At the last joint of a robot wrist, a small servo motor has to be held in line with a strain wave reducer. The motor has a 40 mm square flange 5 mm thick, its corners rounded to 54.8 mm across, a pilot of 30 mm that stands out 2.5, two M4 screws on a 46 mm circle, and a shaft 25 mm long. Its lead leaves sideways and must point to the wrist's slip ring, midway between two of the reducer's screws; seen from the shaft's end, one motor screw lies 45 degrees anticlockwise from the lead. The reducer is 74 mm across. It has a 56 mm spigot, 3 mm long, on the motor's side and six M4 screws on a 65 mm circle. Those screws go on into threads in the wrist's front face, where a 56 mm bore swallows the motor. The gear's input hub is the 9 mm nearest the motor. Peak torque is 30 N m, with 18 N m of tilt from the tool. A cloth boot is taped round the joint at 74 mm diameter. Ten a year.

The motor shaft drives the gear's input hub directly, so its centring depends on this ring alone. Both pilots are therefore bored in one chucking of a lathe, from 6061-T6.

The ring is 74 mm across, flush with the reducer, and 12 mm thick. From the motor's side a 30 mm bore runs 8.5 mm deep. From the other side a 56 mm recess, 3.5 mm deep, takes the 3 mm spigot with 0.5 to spare, so the reducer seats on its flange. The input hub then lies 9 to 18 mm from the motor's face, well within the 25 mm shaft.

Two M4 threads through the 8.5 mm web hold the motor; a 12 mm screw gets 7 mm of grip. Six 4.5 mm holes let the reducer's screws clamp the ring against the wrist, so torque and tilt pass through it in compression and friction.

The part in CadQuery (millimetres):

```python
"""J6 adapter."""

import cadquery as cq

CLEAR = {3: 3.4, 4: 4.5, 5: 5.5, 6: 6.6, 8: 9, 10: 11, 12: 13.5, 16: 17.5}
WRIST_SERVO = dict(pilot=30, circle=46, screws=2, m=4)
J6_GEAR = dict(d=74, spigot=56, length=21, flange=(11, 18), case_bolts=(6, 65, 4))  # bolts: count, circle, thread
J6_ADAPTER_T = 12


def make_j6_adapter():
    r, step = J6_GEAR["d"] / 2, J6_ADAPTER_T - J6_GEAR["length"] + J6_GEAR["flange"][1] - 0.5
    count, circle, thread = J6_GEAR["case_bolts"]

    part = cq.Workplane("XY").circle(r).circle(WRIST_SERVO["pilot"] / 2).extrude(J6_ADAPTER_T)
    spigot = cq.Workplane("XY").workplane(offset=step).circle(J6_GEAR["spigot"] / 2).extrude(J6_ADAPTER_T - step)
    case_holes = (
        cq.Workplane("XY")
        .polarArray(circle / 2, 0, 360, count)
        .circle(CLEAR[thread] / 2)
        .extrude(J6_ADAPTER_T)
    )
    j6_motor_screws = (
        cq.Workplane("XY")
        .polarArray(WRIST_SERVO["circle"] / 2, 45 + 90, 360, WRIST_SERVO["screws"])
        .circle(WRIST_SERVO["m"] / 2)
        .extrude(step)
    )
    return part.cut(spigot).cut(case_holes).cut(j6_motor_screws)


result = make_j6_adapter()
```
